The control column of a driverless truck needs a roof that reaches forward over the touchscreen and carries the instruments. The column is sheet steel, 300 mm wide and 110 deep. Datum: its rear face at the top edge, on the centreline, x forward.

- Navigation scanner, 2.4 kg, on top, centred at x = 178: M6 screws from below at 36 x 70 mm. It must not tilt or shake.
- Screen bracket, hung under the same four screws, 2 kg with its screen. The screen's top is 4 mm below the datum, its face at x = 245.
- Spotlight, on top: two M5 screws at x = 50, y = -133 and -37, with no access from below.
- Three M20 cable glands at x = 50, y = 60, 20 and -12.
- Welded inside, and made separately: a 3 mm end plate at each end, and a 6 mm rib over the column's front wall, x = 104 to 110.

Someone may lean on the screen with 200 N. Indoors, 100 a year.

Most of the load hangs out in front of the column, and the scanner needs a stiff base, so flat sheet won't do. I fold 3 mm S235 into a shallow upturned trough, 300 mm wide with 38 mm sides, that stands on the column's top edge and is welded there.

It is 256 mm long, which covers the screen's face by 11 mm. A 200 N push down on the screen, 135 mm out from the column's front, is 27 N m. The trough's section modulus is about 2,500 mm³, so the stress is 11 MPa. The rib and the front end plate keep the flat top from bowing between the sides, and the scanner stays steady.

The sides end level with the column's top, just above the screen. Four 6.6 mm holes let the scanner's screws clamp canopy and bracket together. The spotlight's two holes are 7 mm, for M5 rivet nuts, since nobody can hold a nut inside once the column is closed. The glands get 20.3 mm holes. One blank and two bends need no tooling.

The model, in CadQuery:

```python
"""Canopy, in the truck's coordinates: the brief's datum lies at x = 290, y = 0, z = 1570."""

import cadquery as cq


def grid(us, vs): return [(u, v) for u in us for v in vs]


def pair(v, about=0): return (about - v, about + v)


CLEAR = {3: 3.4, 4: 4.5, 5: 5.5, 6: 6.6, 8: 9, 10: 11, 12: 13.5, 16: 17.5}  # ISO 273 medium
SHEET = 3
COLUMN_X = 290
COLUMN_Y = 150
COLUMN_TOP = 1570
CANOPY_X, CANOPY_TOP = 546, 1608
SCANNER_X = 468
SCANNER_HOLES = grid(pair(18), pair(35))
SPOT_AT, SPOT_HOLES = (340, -85), pair(48)
GLANDS, GLAND_D = grid([SPOT_AT[0]], (60, 20, -12)), 20


def block(half_width, top, radius):
    """A block the length of the canopy, with its upper long edges rounded."""
    return (
        cq.Workplane("XY", origin=(COLUMN_X, 0, COLUMN_TOP))
        .box(CANOPY_X - COLUMN_X, 2 * half_width, top - COLUMN_TOP, centered=(False, True, False))
        .edges("|X and >Z")
        .fillet(radius)
    )


canopy = block(COLUMN_Y, CANOPY_TOP, 2 * SHEET).cut(block(COLUMN_Y - SHEET, CANOPY_TOP - SHEET, SHEET))

result = (
    canopy.copyWorkplane(cq.Workplane("XY", origin=(0, 0, CANOPY_TOP)))
    .pushPoints([(SCANNER_X + x, y) for x, y in SCANNER_HOLES])
    .hole(CLEAR[6])
    .pushPoints([(SPOT_AT[0], SPOT_AT[1] + y) for y in SPOT_HOLES])
    .hole(7)
    .pushPoints(GLANDS)
    .hole(GLAND_D + 0.3)
)
```
